The sheet-steel floor under a crane game's prizes needs supports along the cabinet's side panels. There are three per machine, 900 a year.

Measure y inward from the steel panel's inner face and z from the floor's underside. The floor can't reach the panel: its edge stops at y 20, because it has to be lowered past a flange higher up. A 3.5 mm tapping screw comes down through the floor at y 26. At the tightest place there is 225 mm of free length along the panel.

The worst load on one support is 60 N, when the prizes are heaped over it. The cabinet stands indoors and is shaken in a van every week, so the floor mustn't rattle.

An angle does this with one fold. I cut it from 1.21 mm DC01 sheet and spot weld its 22 mm leg to the panel, which leaves no screw heads on the outside of the cabinet.

The level leg is 32 mm wide, so the floor laps it by 12 mm, and the screw at 26 mm sits in the middle of that lap. Its 2.7 mm pilot hole lets the tapping screw cut its own thread and pull the floor down tight, which stops the rattle.

At 160 mm long it spreads the load along the panel. With 60 N at 26 mm, the bend sees 1,560 N mm over 160 × 1.21²/6 = 39 mm³, or 40 MPa, well below the steel's yield.

CAD program (build123d, mm):

```python
"""Ledge."""

from build123d import *

GA18 = 1.21
BEND_R = 1.5
PILOT = 2.7
LEDGE_L = 160
LEDGE_W = 32
LEDGE_SCREW = 26


def outline(*corners):
    """A sketch through corners (x, y); a third number rounds that corner."""
    with BuildSketch() as sketch:
        Polygon(*[c[:2] for c in corners], align=None)
        for c in corners:
            if len(c) > 2 and c[2]:
                fillet(sketch.vertices().sort_by_distance((c[0], c[1], 0))[0], c[2])
    return sketch.sketch


def folded(t, *line, r=BEND_R):
    """The section of a folded sheet: the line runs along one face, and the metal lies to its left."""
    ways = [Vector(b[0] - a[0], b[1] - a[1]).normalized() for a, b in zip(line, line[1:])]
    near, far = [], []
    for p, a, b in zip(line, [ways[0], *ways], [*ways, ways[-1]]):
        turn, reach = a.cross(b).Z, t / (1 + a.dot(b))
        near.append((*p, 0 if abs(turn) < 1e-9 else r + t * (turn > 0)))
        far.append((p[0] - (a.Y + b.Y) * reach, p[1] + (a.X + b.X) * reach, 0 if abs(turn) < 1e-9 else r + t * (turn < 0)))
    return outline(*near, *far[::-1])


def prism(axis, sketch, start, end, mode=Mode.ADD, frame=Location()):
    """Extrudes a sketch along x (drawn in y, z), y (drawn in x, z) or z (drawn in x, y)."""
    plane = {"x": Plane.YZ.offset(start), "y": Plane.XZ.offset(-start), "z": Plane.XY.offset(start)}[axis]
    way = Plane(frame * plane.location).z_dir * (-1 if axis == "y" else 1)
    extrude(frame * plane.location * sketch, amount=abs(end - start), dir=way * (1 if end > start else -1), mode=mode)


def pocket(axis, sketch, start, end, frame=Location()):
    prism(axis, sketch, start, end, Mode.SUBTRACT, frame)


def circles(d, spots):
    with BuildSketch() as sketch:
        with Locations(*spots):
            Circle(d / 2)
    return sketch.sketch


def holes(axis, d, spots, start, end, frame=Location()):
    pocket(axis, circles(d, spots), start, end, frame)


with BuildPart() as part:
    prism("x", folded(GA18, (LEDGE_W, 0), (0, 0), (0, -22)), -LEDGE_L / 2, LEDGE_L / 2)
    holes("z", PILOT, [(0, LEDGE_SCREW)], -GA18, 0)

result = part.part
```
